When a cleaning robot is driven by hand, the operator steers it with one hand on a small cranked wheel that turns an electronic sender. The sender's 12 mm plain shaft stands 27 mm out of its threaded bush; measure heights from the bush's end. The console lies 9 mm below that end, and a screen's edge begins 72 mm from the axis. The crank's grip is a bought handle, 26 mm across, with an M8 stud 14 mm long. Turning takes little force, but someone may pull on the grip with 150 N. Fingers must not be pinched between wheel and console. Wet gloves, public places, 300 a year.

I want a plain, solid wheel that gives nothing to break off. At 300 a year it is turned from a 6061 billet, 150 mm across and 34 mm high over the hub. It weighs about 0.86 kg; spokes would save weight but add milling.

The hub is 40 mm across, and from it the underside rises like a cone to the rim. With the hub 1 mm above the bush, the rim's underside stands 28 mm over the console, so fingers have room and the rim passes over the screen's edge.

The rim is 16 mm thick with chamfered edges. An M8 thread right through it, 62 mm from the axis, takes the whole 14 mm stud and leaves 9 mm of metal outside. A 12 mm bore slides on the shaft, and an M5 set screw in the hub, 6 mm up, clamps it. The sender turns endlessly against light friction, so a hard sideways pull mostly turns the wheel. An upward pull of 150 N hangs on the screw's grip alone, which is to be tested.

CAD program (build123d, mm):

```python
"""Hand wheel. z is up from the hub's underside, which sits 1 mm above the bush's end."""

import math
from functools import cache
from build123d import *

HAND_WHEEL_D = 150
CRANK_R = 62
UP = (0, 0, 1)
FORE = (-1, 0, 0)
AFT = (1, 0, 0)
RIGHT = (0, 1, 0)
ON_BASE = (Align.CENTER, Align.CENTER, Align.MIN)


def at(x, y, z, way=UP, along=None):
    """A place whose z points along way."""
    way = Vector(way).normalized()
    along = Vector(along or (RIGHT if abs(way.X) > 0.8 else AFT))
    return Plane((x, y, z), along - way * along.dot(way), way).location


def rounded_path(points, radii, closed=False):
    """The lines and arcs of a polyline with rounded corners."""
    edges, ends = [], []
    for k, (p, r) in enumerate(zip(points, radii)):
        if not r:
            ends.append((p, p))
            continue
        a, b = (points[k - 1] - p).normalized(), (points[(k + 1) % len(points)] - p).normalized()
        half = math.acos(a.dot(b)) / 2
        ends.append((p + a * (r / math.tan(half)), p + b * (r / math.tan(half))))
        edges.append(Edge.make_three_point_arc(ends[-1][0], p + (a + b).normalized() * (r / math.sin(half) - r), ends[-1][1]))
    pairs = zip(ends, ends[1:] + ends[:1] * closed)
    return Wire(edges + [Edge.make_line(a[1], b[0]) for a, b in pairs if (a[1] - b[0]).length > 1e-6])


def outline(points, plane=Plane.XY):
    """A face from corners (x, y) or (x, y, radius), looking along the plane's normal."""
    face = Face(rounded_path([Vector(p[0], p[1]) for p in points], [p[2] if len(p) > 2 else 0 for p in points], True))
    return plane.location * (face if face.normal_at().Z > 0 else -face)


def holes(places, diameter, depth, above=1):
    """Cuts holes in the part being built, down from each place or point."""
    with Locations(*[(p if isinstance(p, Location) else Pos(*p)) * Pos(0, 0, -depth) for p in places]):
        Cylinder(diameter / 2, depth + above, align=ON_BASE, mode=Mode.SUBTRACT)


def through(points, diameter, t, z=0):
    holes([(x, y, z + t) for x, y in points], diameter, t + 1)


def turn(profile, mode=Mode.ADD):
    """Revolves (radius, z) corners about z in the part being built."""
    revolve(outline(profile, Plane.XZ), Axis.Z, mode=mode)


HAND_WHEEL = [(6, 0.5), (6.5, 0), (19, 0), (20, 1), (20, 11), (HAND_WHEEL_D / 2 - 24, 18), (HAND_WHEEL_D / 2 - 2, 18), (HAND_WHEEL_D / 2, 20), (HAND_WHEEL_D / 2, 32), (HAND_WHEEL_D / 2 - 2, 34), (6, 34)]


@cache
def make_hand_wheel():
    with BuildPart() as wheel:
        turn(HAND_WHEEL)
        through([(CRANK_R, 0)], 8, 16, 18)
        holes([at(-20, 0, 6, FORE)], 5, 16)
    return wheel.part


result = make_hand_wheel()
```
